Three wires, each 1.6 mm across, leave a servo housing side by side. This part must seal them against water jets (IP66), grip them, and keep them from kinking at the exit, from -20 to 60 °C. The housing's front wall is 1.95 mm thick. It has a notch 6 mm wide that is open downward. The bottom cover closes it to a height of 3.4 mm, and the part is dropped in from that side before the cover goes on. Take the middle of the closed opening, in the wall's outer face, as datum. Inside, a circuit board starts 4.95 mm behind the datum. Outside there is room for 6 mm. The wires are threaded through before they are soldered. We need 3,000 a year.

Sealing needs squeeze in both directions, so the neck is 6.3 x 3.7 mm in an opening of 6 x 3.4. Closing the cover compresses it.

Flanges of 6.8 x 4.5 mm on both sides of the wall stop it from being pulled or pushed through. The outer one is 1.2 mm thick with rounded edges; the inner one is 1 mm and stays 2 mm off the board.

Each wire has a hole of its own, 1.4 mm for a 1.6 mm wire, which grips and seals it. One common hole would leak between the wires. The holes lie at 1.8 mm pitch, with 0.4 mm of rubber between them.

A nose 3.8 mm long tapers to 5.8 x 2.8 mm and spreads the bend of the wires.

Silicone stays soft at -20 °C. The mould has two halves that part on the plane of the wires, and a comb of three pins forms the holes.

The model, in CadQuery:

```python
"""Grommet. Origin in the case's front face; the nose points to -x, and the neck is squeezed in the notch."""

import cadquery as cq

LENGTH = 43.7
LOWER_SEAM = 2.4
MOUTH_LENGTH = 41
CAVITY_INSET = 0.6
WIRE_HOLE_X = -15.4
WIRE_HOLE_PITCH = 2.54
LEAD_Z = 4.1
FLANGE_WIDTH, FLANGE_HEIGHT, FLANGE, FLANGE_EDGE_R = 6.8, 4.5, 1.2, 0.3
NOSE_LENGTH, NOSE_ROOT, NOSE_TIP, GROMMET_R = 3.8, (6.2, 3.6), (5.8, 2.8), 0.6
NOTCH_WIDTH, NECK_SQUEEZE, INNER_FLANGE, GROMMET_HOLE, GROMMET_PITCH = 6, 0.3, 1, 1.4, 1.8
FRONT_WALL = (LENGTH - MOUTH_LENGTH) / 2 + CAVITY_INSET
NOTCH_Z = 2 * LEAD_Z - LOWER_SEAM
WIRE_HOLES = [(WIRE_HOLE_X, k * WIRE_HOLE_PITCH) for k in (-1, 0, 1)]  # supply, signal, ground

flange = (
    cq.Workplane("YZ", origin=(-FLANGE, 0, 0))
    .rect(FLANGE_WIDTH, FLANGE_HEIGHT)
    .extrude(FLANGE)
    .edges("|X")
    .fillet(GROMMET_R)
    .faces("<X")
    .edges()
    .fillet(FLANGE_EDGE_R)
)
inner_flange = (
    cq.Workplane("YZ", origin=(FRONT_WALL, 0, 0))
    .rect(FLANGE_WIDTH, FLANGE_HEIGHT)
    .extrude(INNER_FLANGE)
    .edges("|X")
    .fillet(GROMMET_R)
)
neck = (
    cq.Workplane("YZ")
    .rect(NOTCH_WIDTH + NECK_SQUEEZE, NOTCH_Z - LOWER_SEAM + NECK_SQUEEZE)
    .extrude(FRONT_WALL)
)

nose_tip = cq.Sketch().rect(*NOSE_TIP).vertices().fillet(1.5 * GROMMET_R).reset()
nose_root = cq.Sketch().rect(*NOSE_ROOT).vertices().fillet(1.5 * GROMMET_R).reset()
nose = (
    cq.Workplane("YZ", origin=(-FLANGE - NOSE_LENGTH, 0, 0))
    .placeSketch(nose_tip, nose_root.moved(cq.Location(cq.Vector(0, 0, NOSE_LENGTH))))
    .loft()
)

# a tight hole for each wire seals and grips it
holes = (
    cq.Workplane("YZ")
    .rarray(GROMMET_PITCH, 1, len(WIRE_HOLES), 1)
    .circle(GROMMET_HOLE / 2)
    .extrude(LENGTH, both=True)
)

result = flange.union(neck).union(inner_flange).union(nose).cut(holes)
```
